On a gripper for plastic boxes, this part guides one corner of the box into place and then keeps the end rim down while the box is tipped out. Measured from the top outer edge of the 16 mm wide end rim, it joins a jaw edge that runs from 19 mm out and 59 mm down to 8 mm out and 20 mm down, a 40 mm line leaning 16° from upright. The jaw is 6 mm thick, and its inner face stands 1.3 mm outside the box's long side; the box's corner is rounded to 20 mm. The rim can pull with 235 N, upward and 27° outward. The gripper comes down from above. 240 a year.

Guiding and holding can share one strip of 4 mm S355, laser-cut and folded twice. A band 40 mm high matches the jaw's edge and keeps its 16° lean, so it is a funnel for the box's end. It runs 75 mm, from the middle of the jaw's thickness past the rounded corner to a straight part of the rim. Ending at mid-thickness leaves an open corner for the weld.

There a 25 mm wide tab rises and folds by 74°, which brings it level. Its 17 mm flat covers the 16 mm rim, and a second fold of 55° dips the tip into the box so the rim can't slip out.

The band is stressed most at the jaw. About 160 N of the pull acts square to it, 60 mm away: 9.6 N m on 40 × 4 mm, or 90 MPa, and the twist brings that to about 130 MPa. Both folds have a 4 mm inside radius, one thickness, so the steel must be a cold-forming grade. An 8 mm fillet eases the corner between tab and band.

The model, in CadQuery:

```python
"""Left hook. Wraps the box's corner; its tab lies on the end rim and reaches into the box.

Drawn with the band lying flat: X runs along it to the jaw, Y up its slope, Z from its outer face toward the box.
The origin is the band's lower corner at the tab's end, before rounding."""

from math import cos, radians, sin
import cadquery as cq


def polar(radius, angle, centre=(0, 0)):
    return centre[0] + radius * cos(radians(angle)), centre[1] + radius * sin(radians(angle))


HOOK_T, HOOK_R, HOOK_FLARE, HOOK_BAND, HOOK_TAB, HOOK_L = 4, 4, 16, 40, 25, 75
HOOK_RISE, HOOK_TOP, HOOK_TIP, HOOK_TIP_ANGLE = 58, 17, 10, 55  # straight lengths between the bends
HOOK_CORNER_R, HOOK_FILLET = 18, 8

band = (
    cq.Workplane("XY")
    .polyline([(0, 0), (HOOK_L, 0), (HOOK_L, HOOK_BAND), (HOOK_TAB, HOOK_BAND), (HOOK_TAB, HOOK_RISE), (0, HOOK_RISE)])
    .close()
    .extrude(HOOK_T)
    .edges("|Z and <X and <Y")
    .fillet(HOOK_CORNER_R)
    .edges(cq.selectors.NearestToPointSelector((HOOK_TAB, HOOK_BAND, HOOK_T / 2)))
    .fillet(HOOK_FILLET)
)

# The folded tab in side view: slopes of its two straights, centres of its two bends
outer = HOOK_R + HOOK_T
top_angle = 90 - HOOK_FLARE
tip_angle = top_angle + HOOK_TIP_ANGLE
top_bend = (HOOK_RISE, outer)
tip_bend = polar(HOOK_TOP, top_angle, top_bend)
tip_end = polar(HOOK_TIP, tip_angle, tip_bend)

tab = (
    cq.Workplane("YZ")
    .moveTo(HOOK_RISE, 0)
    .threePointArc(polar(outer, top_angle / 2 - 90, top_bend), polar(outer, top_angle - 90, top_bend))
    .lineTo(*polar(outer, top_angle - 90, tip_bend))
    .threePointArc(polar(outer, (top_angle + tip_angle) / 2 - 90, tip_bend), polar(outer, tip_angle - 90, tip_bend))
    .lineTo(*polar(outer, tip_angle - 90, tip_end))
    .lineTo(*polar(HOOK_R, tip_angle - 90, tip_end))
    .lineTo(*polar(HOOK_R, tip_angle - 90, tip_bend))
    .threePointArc(polar(HOOK_R, (top_angle + tip_angle) / 2 - 90, tip_bend), polar(HOOK_R, top_angle - 90, tip_bend))
    .lineTo(*polar(HOOK_R, top_angle - 90, top_bend))
    .threePointArc(polar(HOOK_R, top_angle / 2 - 90, top_bend), (HOOK_RISE, HOOK_T))
    .close()
    .extrude(HOOK_TAB)
)

result = band.union(tab)
```
